Cover for the mower's cutting-height drive, 50,000 a year, inside the sealed chassis. Datum: the blade axis and the tops of four 8 mm bosses, on a radius of 67 at 45°, for 3.9 mm screws.

A toothed drum of 61.5 mm radius turns below, its top at -0.3. Its neck, 48.4 in radius, stands up to +3.7. Keep the drum down: it pushes up with 180 N at the lower stop. Inside it a motor cup, 45 in radius, rises to +37.7, and must be stopped there against the same force. The motor's lead loops up out of the cup.

You also carry the worm gear motor, shaft down at x = -75, with M3 screws at x = -84 and -66, y = -8 and 25. Its 14 mm shaft drives a pinion of 16.5 radius between -8.3 and -0.3. A sensor board screws on at (60.5, ±18.5), underside at +6.7. The lid is at +59.

The cover sets the distance between pinion and drum, so it must keep its size in damp air and carry 180 N without creeping. PBT-GF30, moulded, does that.

A 3 mm flange lies on the four bosses, 0.3 mm above the drum's teeth. It holds the drum down; each screw takes 180 / 4 = 45 N. The opening clears the drum's neck by 0.4 mm all round.

From there a collar rises round the cup to a ceiling at +37.7, which is the upper stop. The ceiling is a ring with a 60 mm hole, so the motor's lead can loop through.

The gear motor stands on a hollow platform at +6.7. The height comes from its screws: two of them sit above the pinion, and their 2.4 mm heads under a 3 mm floor still clear the teeth by 1.6 mm. The shaft then reaches 7 mm into the pinion's 8. Two small bosses lift the sensor board to the same level.

The part in build123d (millimetres):

```python
"""Gear cover. x and y run from the blade axis, z from the ground: the tops of the four bosses lie at z = 182.3."""

import math
from build123d import *

SIDES = (-1, 1)  # left, right
DRAFT = 1.0
WALL = 3.0
CLEAR = 4.3
SMALL_BOSS = 6.5
SMALL_PILOT = 2.3
HALL_HOLE = 18.5
STROKE = (-30, 10)
CUP_Z = (79, 210)
DOME_R = 73
DOME_SCREW_R = 67
MODULE = 1.5
DRUM_TEETH = 80
PINION_TEETH = 20
DRUM_R = 48.4
GEAR_CENTRES = MODULE * (DRUM_TEETH + PINION_TEETH) / 2
COVER_Z = 182.3
HEIGHT_MOTOR_Z = 189
HOME_BOARD = (60.5, 189)
HEIGHT_MOTOR_HOLES = [(x, y) for x in (-25, 8) for y in (-9, 9)]


def lean(height, draft=DRAFT):
    return height * math.tan(math.radians(draft))


def mirrored(points):
    """Each (x, y) on the left and on the right."""
    return [(x, s * y) for x, y in points for s in SIDES]


def around(r, count, start=0):
    return [(r * math.cos(a := math.radians(start + 360 * k / count)), r * math.sin(a)) for k in range(count)]


def polygon(points, radii=()):
    """A face through points in space; radii round its corners."""
    face = Face(Wire.make_polygon(points))
    for point, r in zip(points, radii):
        if r:
            face = face.fillet_2d(r, [min(face.vertices(), key=lambda v: (Vector(v) - Vector(point)).length)])
    return face


def half_section(*corners):
    """The sketch of a round piece: corners (r, z) or (r, z, radius)."""
    return polygon([(c[0], 0, c[1]) for c in corners], [c[2] if len(c) > 2 else 0 for c in corners])


def outline(points, r, z, grow=0.0):
    """A convex plan with corners of radius r, at height z, grown all round."""
    way = math.copysign(1, sum(a[0] * b[1] - a[1] * b[0] for a, b in zip(points, points[1:] + points[:1])))
    corners = []
    for a, b, c in zip(points[-1:] + points[:-1], points, points[1:] + points[:1]):
        m, n = (Vector(q[1] - p[1], p[0] - q[0]).normalized() * way for p, q in ((a, b), (b, c)))
        corners.append(Vector(*b, z) + (m + n) * (grow / (1 + m.dot(n))))
    return polygon(corners, [r + grow] * len(points) if r else ())


def box_plan(x0, x1, y0, y1):
    return [(x0, y0), (x1, y0), (x1, y1), (x0, y1)]


def pad(points, root, tip, r=0.0, grow=0.0, draft=DRAFT, edge=0.0):
    """A drafted prism that has this plan at its root and narrows to its tip, whose edge may be rounded."""
    solid = Solid.make_loft([outline(points, r, root, grow).outer_wire(), outline(points, r, tip, grow - lean(abs(tip - root), draft)).outer_wire()], ruled=True)
    return solid.fillet(edge, [e for e in solid.edges() if abs(e.center().Z - tip) < 1e-3]) if edge else solid


def rod(d, z0, z1, at=(0, 0)):
    return Solid.make_cylinder(d / 2, abs(z1 - z0), Plane((*at, min(z0, z1))))


def peg(d, root, tip, at=(0, 0), draft=DRAFT / 2 + 0.1):
    """A drafted boss or core pin, d across at its tip."""
    return Solid.make_cone(d / 2 + lean(abs(tip - root), draft), d / 2, abs(tip - root), Plane((*at, root), z_dir=(0, 0, tip - root)))


def height_motor_place():
    return Plane((-GEAR_CENTRES, 0, HEIGHT_MOTOR_Z), x_dir=(0, -1, 0), z_dir=(0, 0, -1)).location


top, stop = COVER_Z + WALL, CUP_Z[1] + STROKE[1]
platform = box_plan(-GEAR_CENTRES - 17, -GEAR_CENTRES + 17, -16, 33)
with BuildPart() as cover:
    revolve(half_section((DRUM_R + 0.4, COVER_Z), (DOME_R, COVER_Z), (DOME_R, top), (DRUM_R + 3.2, top), (DRUM_R + 2.6, stop + WALL, 4), (30, stop + WALL), (30, stop), (DRUM_R - 0.15, stop, 1)), Axis.Z)  # its ceiling stops the cup
    add(pad(platform, COVER_Z, HEIGHT_MOTOR_Z, 4, 2.5))
    add(pad(platform, COVER_Z, HEIGHT_MOTOR_Z - WALL, 4, -0.5), mode=Mode.SUBTRACT)
    with Locations(height_motor_place()):
        add([rod(11, 0, WALL), *[rod(3.4, 0, WALL, at) for at in HEIGHT_MOTOR_HOLES]], mode=Mode.SUBTRACT)
    add([rod(CLEAR, COVER_Z, top, at) for at in around(DOME_SCREW_R, 4, 45)], mode=Mode.SUBTRACT)
    with Locations(*mirrored([(HOME_BOARD[0], HALL_HOLE)])):
        add(peg(SMALL_BOSS, top - 1, HOME_BOARD[1]))
        add(rod(SMALL_PILOT, COVER_Z, HOME_BOARD[1]), mode=Mode.SUBTRACT)

result = cover.part
```
